- This part joins a swinging wire arm to a shaft clamp on an ice gripper. It is the arm's pivot, and locks the arm along the shaft in two positions, 180° apart.
- Datum: centre of the clamp's flat underside. Two 3 mm rivets pass through it, 5.5 mm either side along the shaft.
- Pivot axis: 3.05 mm below the datum face, 6.5 mm toward the handle, square to the shaft.
- Arm: 3 mm spring wire. Its two legs run 11.8 mm either side of centre, straight as far as 26.6 mm from the pivot, and turn outward as stubs on the pivot axis (bend radius 3.5 mm at mid-wire). Each leg springs outward with 12 N. The user can push each stub in by 5 mm to release it.
- Room: 18.5 mm either side of centre, where the clamp's two M5 screws reach 2 mm below the datum face when it is closed empty, and 26 mm from the datum toward the shaft's tip.
- Load: a 50 N snag up to 93 mm from the pivot, in either position. In the working position also 150 N along the shaft, from the arm toward the handle, if the clamp is set too low.
- Salt slush; 60,000 a year.

Each leg already springs outward, so the bracket only needs a pocket on each side to catch it. I turn both sides of a channel under the web as open hems. The web stops the leg one way, the lip the other.

The hem is 3.1 mm wide inside and its lip stands open by 5°, so a 3 mm leg can't jam. The lip covers the leg by 2.7 mm, which 5 mm of push at the stub can clear. It is wider at the pivot, where it bridges under the stub and keeps it in.

The seats reach 25.5 mm from the pivot toward the tip and, at the lips, 12 mm toward the handle. The long ones serve the working position: a 50 N snag puts about 180 N on their lips, against 390 N on the short ones. Of the 150 N along the shaft, each stub puts 75 N on the edge of its opening, which has at least 5 mm of strip behind it.

Quarter-hard 304 strip, 1.5 mm thick, resists salt and set. It leaves a progressive die as a plain channel, and the hems are closed with the arm inside. Their 1.55 mm inside radius is just over one thickness.

The part in FreeCAD (millimetres):

```python
"""Bracket. With its hems closed. It leaves the die as a plain channel, and they are closed once the arm is in."""

from math import cos, degrees, radians, sin, tan
import FreeCAD as App
import Part
from FreeCAD import Vector

RIVET_HOLE = 3.1
RIVET_PITCH = 11  # the second rivet keeps the bracket from twisting
BRACKET_W, BRACKET_T = 31, 1.5
HEM_GAP = 3.1  # least width of an open hem, wider than the wire so that a leg can't jam in it
FLARE = 5  # degrees that a lip stands open, too few for a load to turn the leg out
BRACKET_FRONT, LIP_FRONT = -13.5, -18.5  # the lips run on ahead of the web, for a longer front seat
BRACKET_BACK = 19  # long seats for the working position
LIP_W, BRIDGE_W, BRIDGE_L = 2, 2.5, 5.5  # a lip is widest at the pivot, where it bridges under the stub and keeps it in
NOTCH_W, NOTCH_L, CORNER_R = 12.5, 3.5, 0.8
PIVOT_Y, OPENING = -6.5, 4  # the stubs stand in the middle of their openings; the spring draws them to the far edge
HEM_R = HEM_GAP / 2
HEM_MID_R = HEM_R + BRACKET_T / 2
HEM_X = BRACKET_W / 2 - BRACKET_T - HEM_R
HEM_L = HEM_MID_R * radians(180 - FLARE)
LIP_EDGE = [(BRACKET_BACK, LIP_W), (PIVOT_Y + BRIDGE_L / 2, BRIDGE_W), (PIVOT_Y - BRIDGE_L / 2, BRIDGE_W), (PIVOT_Y - BRIDGE_L, LIP_W),
            (LIP_FRONT, LIP_W)]
PIVOT_Z = -(BRACKET_T + HEM_R)
RIVETS = [(0, side * RIVET_PITCH / 2) for side in (-1, 1)]


def hem_point(radius, turn, y):
    """Point of the hem, so many degrees round from the web."""
    return Vector(HEM_X + radius * sin(radians(turn)), y, PIVOT_Z + radius * cos(radians(turn)))


def across(along, front, back):
    """The cut through the strip, so far from the start of the hem."""
    turn = degrees(along / HEM_MID_R)
    inner, outer = HEM_MID_R - 0.75 * BRACKET_T, HEM_MID_R + 0.75 * BRACKET_T
    corners = [hem_point(inner, turn, front), hem_point(inner, turn, back),
               hem_point(outer, turn, back), hem_point(outer, turn, front)]
    return Part.makePolygon(corners + corners[:1])


def plate(sharp, rounded, radius, bottom, top):
    """Flat plate, its outline running through the sharp corners and then the rounded ones."""
    corners = [Vector(x, y, bottom) for x, y in sharp + rounded]
    edges, ends = [], []
    for i, corner in enumerate(corners):
        if i < len(sharp):
            ends.append((corner, corner))
            continue
        to_last = (corners[i - 1] - corner).normalize()
        to_next = (corners[(i + 1) % len(corners)] - corner).normalize()
        half = to_last.getAngle(to_next) / 2
        start = corner + to_last * (radius / tan(half))
        end = corner + to_next * (radius / tan(half))
        middle = corner + (to_last + to_next).normalize() * (radius / sin(half) - radius)
        edges.append(Part.Arc(start, middle, end).toShape())
        ends.append((start, end))
    for i in range(len(corners)):
        edges.append(Part.LineSegment(ends[i - 1][1], ends[i][0]).toShape())
    outline = Part.Wire(Part.sortEdges(edges)[0])
    return Part.Face(outline).extrude(Vector(0, 0, top - bottom))


angle = 180 - FLARE
lip_x = Vector(0, 1, 0)
lip_y = Vector(cos(radians(angle)), 0, -sin(radians(angle)))
lip_plane = App.Placement(hem_point(HEM_MID_R, angle, 0), App.Rotation(lip_x, lip_y, lip_x.cross(lip_y), "XYZ"))

# Half the bracket: web, hem and lip
web_top, web_bottom = Vector(0, BRACKET_BACK, 0), Vector(0, BRACKET_BACK, -BRACKET_T)
outer = [hem_point(HEM_R + BRACKET_T, turn, BRACKET_BACK) for turn in (0, angle / 2, angle)]
inner = [hem_point(HEM_R, turn, BRACKET_BACK) for turn in (angle, angle / 2, 0)]
profile = Part.Wire([
    Part.LineSegment(web_top, outer[0]).toShape(),
    Part.Arc(*outer).toShape(),
    Part.LineSegment(outer[2], inner[0]).toShape(),
    Part.Arc(*inner).toShape(),
    Part.LineSegment(inner[2], web_bottom).toShape(),
    Part.LineSegment(web_bottom, web_top).toShape(),
])
bracket = Part.Face(profile).extrude(Vector(0, LIP_FRONT - BRACKET_BACK, 0))
lip = plate([(LIP_FRONT, 0), (BRACKET_BACK, 0)], LIP_EDGE, CORNER_R, -BRACKET_T / 2, BRACKET_T / 2)
lip.Placement = lip_plane
bracket = bracket.fuse(lip)

# Front edge: notched in the web, raked round the hem
front = plate(
    [(0, BRACKET_FRONT + NOTCH_L), (0, LIP_FRONT), (HEM_X, LIP_FRONT), (HEM_X, BRACKET_FRONT)],
    [(NOTCH_W / 2, BRACKET_FRONT), (NOTCH_W / 2, BRACKET_FRONT + NOTCH_L)],
    CORNER_R, -BRACKET_T, 0,
)
sections = []
for k in range(7):
    edge_y = BRACKET_FRONT + (LIP_FRONT - BRACKET_FRONT) * k / 6
    sections.append(across(HEM_L * k / 6, edge_y - BRACKET_BACK, edge_y))
rake = Part.makeLoft(sections, True, False)
bracket = bracket.cut(front).cut(rake)

# Pivot opening, right through the hem
opening_front, opening_back = PIVOT_Y - OPENING / 2, PIVOT_Y + OPENING / 2
opening = plate(
    [],
    [(HEM_X, opening_front), (HEM_X + 2 * OPENING, opening_front),
     (HEM_X + 2 * OPENING, opening_back), (HEM_X, opening_back)],
    OPENING / 2 - 0.01, PIVOT_Z, 0,
)
round_hem = Part.Face(across(OPENING / 2, opening_front, opening_back)).revolve(
    Vector(HEM_X, 0, PIVOT_Z), Vector(0, 1, 0), degrees((HEM_L - CORNER_R - OPENING / 2) / HEM_MID_R)
)
bracket = bracket.cut(opening).cut(round_hem)

# The opening's end in the lip
opening_end = plate(
    [],
    [(opening_front, -OPENING / 2), (opening_back, -OPENING / 2), (opening_back, 0), (opening_front, 0)],
    CORNER_R, -BRACKET_T, BRACKET_T,
)
opening_end.Placement = lip_plane
bracket = bracket.cut(opening_end)

bracket = bracket.fuse(bracket.mirror(Vector(0, 0, 0), Vector(1, 0, 0))).removeSplitter()
for x, y in RIVETS:
    bracket = bracket.cut(Part.makeCylinder(RIVET_HOLE / 2, 3 * BRACKET_T, Vector(x, y, -2 * BRACKET_T)))

result = bracket
Part.show(result)
```
